Melt at 200 bar and 200 °C passes from an extruder barrel into a sliding steel plate that carries the screens. The part wanted here seals the joint, and must follow the plate as its play changes. The plate is nitrided and crosses the seal at 215 mm/s when a screen is changed.

Distances are from the barrel's end face, along the melt's axis:
- 0 to 2 mm: a disc spring, 109.8 outside and 78 inside, which melt can pass.
- 38 mm: the plate's face. Its screen pocket is 96 mm across, the melt bore on both sides 75 mm.
- Round the part: a steel housing with a 110 mm bore.
- Seals to be carried: an FFKM O-ring 105 x 3 and a PEEK back-up ring 1.4 mm thick, 105.2 inside.

It must seal cold, at start-up, as well as hot. 120 a year.

I make the seal a piston that the melt itself presses home. Behind it the melt acts on the ring between 110 and 75 mm, 5,085 mm². In front, the 96 mm pocket gives it only 2,820 mm² to push back. At 200 bar that leaves 45 kN toward the plate, or about 22 MPa on the face round the pocket. Without pressure the disc spring keeps the sleeve in touch.

It slides on nitrided steel, so it is bronze, turned from CuSn12 tube: 109.8 mm outside, 75 inside and 36 long. Bronze grows more than the steel housing, by about 110 x 6.5e-6 x 180 = 0.13 mm up to 200 °C. Of the 0.2 mm of play about 0.07 is left.

One groove, 5.4 mm wide and 105.2 mm at its floor, takes the O-ring with the back-up ring on the plate's side. Pressure from the barrel would otherwise force the hot rubber into the gap.

CAD program (build123d, mm):

```python
"""Sealing sleeve. A piston: the melt gets behind it, on 5080 mm2 against 2820 in the pocket, and so drives it against the slide. It keeps 0.07 of play when hot.
x runs with the melt, and the barrel's end face lies at x = 1840."""

import math
from build123d import *

X, Y, Z = Vector(1, 0, 0), Vector(0, 1, 0), Vector(0, 0, 1)
CUT = Mode.SUBTRACT
PLAY = 0.05


def both(half, centre=0):
    return (centre - half, centre + half)


CASE_X = (-312, -62)
CORD_GROOVE = (4, 2.4)
THRUST_X = (CASE_X[1], 140)
BORE = 75
FEED_X = (THRUST_X[1], 515)
BARREL_X = (FEED_X[1], 1835)
SPIGOT = 110
SPIGOT_LENGTH = 5
SLOT_X = (1878, 1935.5)


def outline(points):
    """A face through (u, v) or (u, v, corner radius)."""
    corners = []
    for k, point in enumerate(points):
        here, before, after = (Vector(*p[:2]) for p in (point, points[k - 1], points[(k + 1) % len(points)]))
        if len(point) < 3 or not point[2]:
            corners.append((here, None, here))
            continue
        a, b = (before - here).normalized(), (after - here).normalized()
        half = math.acos(a.dot(b)) / 2
        reach = point[2] / math.tan(half)
        corners.append((here + a * reach, here + (a + b).normalized() * (point[2] / math.sin(half) - point[2]), here + b * reach))
    edges = []
    for (start, crown, end), following in zip(corners, corners[1:] + corners[:1]):
        if crown is not None:
            edges.append(Edge.make_three_point_arc(start, crown, end))
        if (following[0] - end).length > 1e-6:
            edges.append(Edge.make_line(end, following[0]))
    return Face(Wire(edges))


def rect(us, vs, r=0):
    return outline([(us[0], vs[0], r), (us[1], vs[0], r), (us[1], vs[1], r), (us[0], vs[1], r)])


def turned(profile, axis="X", at=(0, 0, 0), mode=Mode.ADD):
    """Revolves a profile of (place along the axis, radius)."""
    along, out = {"X": (X, Y), "Y": (Y, Z), "Z": (Z, X)}[axis]
    revolve(outline(profile).moved(Plane(origin=at, x_dir=along, z_dir=along.cross(out)).location), Axis(at, along), mode=mode)


def stepped(start, *steps, lead=0):
    """The profile of a shaft from start: steps of (diameter, end), with a chamfer at both ends."""
    points, place = [], start
    for d, end in steps:
        points += [(place, d / 2), (end, d / 2)]
        place = end
    if lead:
        points = [(start, points[0][1] - lead), (start + lead, points[0][1]), *points[1:-1], (place - lead, points[-1][1]), (place, points[-1][1] - lead)]
    return [(start, 0), *points, (place, 0)]


def bored(start, *steps, lead=1):
    """The profile of a stepped bore, with a lead-in at both mouths."""
    _, (_, first), *between, (end, last), _ = stepped(start, *steps)
    return [(start, 0), (start, first + lead), (start + lead, first), *between, (end - lead, last), (end, last + lead), (end, 0)]


def ring_groove(d, span, depth):
    """Round a diameter about x."""
    revolve(rect(span, both(depth, d / 2)), Axis.X, mode=CUT)


SLIDE_X = (PLAY, SLOT_X[1] - SLOT_X[0] - PLAY)
SLEEVE_SPRING_X = (BARREL_X[1] + SPIGOT_LENGTH, BARREL_X[1] + SPIGOT_LENGTH + 2)
SLEEVE_X = (SLEEVE_SPRING_X[1], SLOT_X[0] + SLIDE_X[0])
SLEEVE_D = SPIGOT - 0.2
SLEEVE_CORD_X = 1852
BACK_UP_X = (SLEEVE_CORD_X + CORD_GROOVE[0] / 2, SLEEVE_CORD_X + CORD_GROOVE[0] / 2 + 1.4)  # on the side away from the melt, ISO 3601-2

with BuildPart() as part:
    turned(stepped(SLEEVE_X[0], (SLEEVE_D, SLEEVE_X[1]), lead=0.5))
    turned(bored(SLEEVE_X[0], (BORE, SLEEVE_X[1]), lead=0.5), mode=CUT)
    ring_groove(SPIGOT, (SLEEVE_CORD_X - CORD_GROOVE[0] / 2, BACK_UP_X[1]), CORD_GROOVE[1])

result = part.part
```
